A crop sprayer runs in narrow tracks between plants and needs a tread for its welded steel wheels. The rim is a hoop of 25 mm square tube with 3.75 mm corners, its centre line 365 mm from the axle, and spokes of 25 mm meet its inner face. The wheel must roll at a radius of 400 mm and press a strip no wider than 50 mm; the fork above leaves room to 425 mm. It carries 2.4 kN, at times 4.8 kN, and drives with up to 400 N m through soft soil, stubble, sun and farm chemicals at 6 km/h. Volume is 800 a year.

Stubble would puncture an air tyre this narrow, and speed is low, so the tyre is solid natural rubber, vulcanised directly onto the bare, primed rim. The mould is a ring that shuts on the rim's flanks, and the spokes stand free in its middle.

The rubber is 36 mm wide. It wraps the square tube down to a radius of about 361 mm, with 5.5 mm on each flank, so side forces press on steel and do not only peel the bond. Between lugs, 11.5 mm covers the rim.

For grip, 24 lugs rise 11 mm to the 400 mm radius. Each is about 40 mm long at the tread and tapers to 20 mm with 8 mm radii, which lets it leave the mould and shed mud. At a pitch of 102 mm, some 60 mm stays open between them. The drive force is 400 / 0.4 = 1 kN.

The part in CadQuery (millimetres):

```python
"""Tyre."""

import cadquery as cq

WHEEL_D = 800
RIM = (25, 25, 2.5)
RIM_R = 365
TYRE_W = 36
TREAD_R = 389
LUGS = 24


def corner_r(size):
    return 1.5 * size[2]


def tyre_body():
    """The rubber with the rim's room still filled."""
    half, lug_r = TYRE_W / 2, WHEEL_D / 2
    body = (
        cq.Workplane("XZ")
        .polyline([
            (RIM_R - 4, 0),
            (RIM_R - 3, -half),
            (TREAD_R - 1, 1 - half),
            (TREAD_R, 0),
            (TREAD_R - 1, half - 1),
            (RIM_R - 3, half),
        ])
        .close()
        .revolve(360, (0, 0, 0), (0, 1, 0))
        .edges("%CIRCLE").edges(cq.selectors.RadiusNthSelector(-2)).fillet(7)
        .edges("%CIRCLE").edges(cq.selectors.RadiusNthSelector(1)).fillet(3)
    )
    lug = (
        cq.Workplane("XY")
        .polyline([(RIM_R + 8, -34), (lug_r, -10), (lug_r, 10), (RIM_R + 8, 34)])
        .close()
        .extrude(half - 3, both=True)
        .edges("|Z and >X").fillet(8)
        .val()
    )
    lugs = cq.Workplane("XY").polarArray(0, 0, 360, LUGS).eachpoint(lambda loc: lug.moved(loc))
    return body.union(lugs)


def make_tyre():
    rim = (
        cq.Workplane("XZ")
        .center(RIM_R, 0)
        .rect(RIM[0], RIM[1])
        .revolve(360, (-RIM_R, 0, 0), (-RIM_R, 1, 0))
        .edges("%CIRCLE").fillet(corner_r(RIM))
    )
    return tyre_body().cut(rim)


result = make_tyre()
```
